Slung under a quadcopter, this tray holds a battery of 180 by 74 by 65 mm and 1.88 kg, with a 0.65 kg payload bolted below. With the body's centre as datum, it hangs from four M3 posts at (±80, ±46), and the battery is centred at x = 7. Three straps, 20 mm wide and 1.5 mm thick, go round battery and tray at x = -53, 7 and 67. Two end stops, 9 mm wide and 50 mm long, are screwed on from below with M3 at (102, ±20) and (-88, ±20); the payload's M3 posts are at (±37, ±46). In the worst landing the load is slowed at about 290 m/s², or some 730 N in all. Make 100 a year, as light as that load allows.

The landing load bends the tray between its posts. I estimate 256 MPa at the post holes, which still has to be tested. G10 bears about 340 MPa; phenolic sheet, at about 130, would break. So the tray is routed from 2 mm G10, 206 by 104 mm, with 12 mm corners.

The strap slots are 26 by 4 mm and begin exactly at the battery's sides, so each strap runs straight down and pulls the pack flat. Two windows, 36 by 52 mm, lie in the middle, away from the post holes, and save about 14 g. All screw holes are 3.4 mm. Everything is cut from one face in one setting, with no bends or inserts in the laminate.

CAD program (build123d, mm):

```python
"""Battery tray."""

from build123d import *

PLATE_T = 2
WINDOW_CORNER = 5
M3_HOLE = 3.4
BATTERY, BATTERY_X = (180, 74, 65), 7
TRAY = (206, 104)
TRAY_POST = (80, 46)
TRAY_CORNER, TRAY_WINDOW = 12, (36, 52)
PAYLOAD_HOLES = (74, 92)
STOP = (9, 50, 8)
STOP_SCREW_Y = 20
STOP_PLAY = 0.5
STOP_X = (BATTERY[0] + STOP[0]) / 2 + STOP_PLAY
STRAP_PITCH = 60
STRAP_SLOT = (22, 4)


def four(x, y):
    return [(x, y), (-x, y), (-x, -y), (x, -y)]


def grid(size):
    return four(size[0] / 2, size[1] / 2)


STOP_SCREWS = [(BATTERY_X + x, y) for x, y in four(STOP_X, STOP_SCREW_Y)]
STRAP_XS = [BATTERY_X + k * STRAP_PITCH for k in (-1, 0, 1)]
TRAY_HOLES = [(M3_HOLE, four(*TRAY_POST) + grid(PAYLOAD_HOLES) + STOP_SCREWS)]


def tray_outline():
    with BuildSketch() as outline:
        with Locations((BATTERY_X, 0)):
            RectangleRounded(*TRAY, TRAY_CORNER)
        with Locations(*[(x, side * (BATTERY[1] + STRAP_SLOT[1]) / 2) for x in STRAP_XS for side in (1, -1)]):
            SlotOverall(STRAP_SLOT[0] + STRAP_SLOT[1], STRAP_SLOT[1], mode=Mode.SUBTRACT)
        with Locations(*[(BATTERY_X + side * STRAP_PITCH / 2, 0) for side in (1, -1)]):
            RectangleRounded(*TRAY_WINDOW, WINDOW_CORNER, mode=Mode.SUBTRACT)
    return outline.sketch


outline = tray_outline()
holes = TRAY_HOLES

with BuildPart() as plate:
    extrude(outline, amount=PLATE_T, dir=(0, 0, 1))
    for d, places in holes:
        with Locations(*places):
            Hole(d / 2)

result = plate.part
```
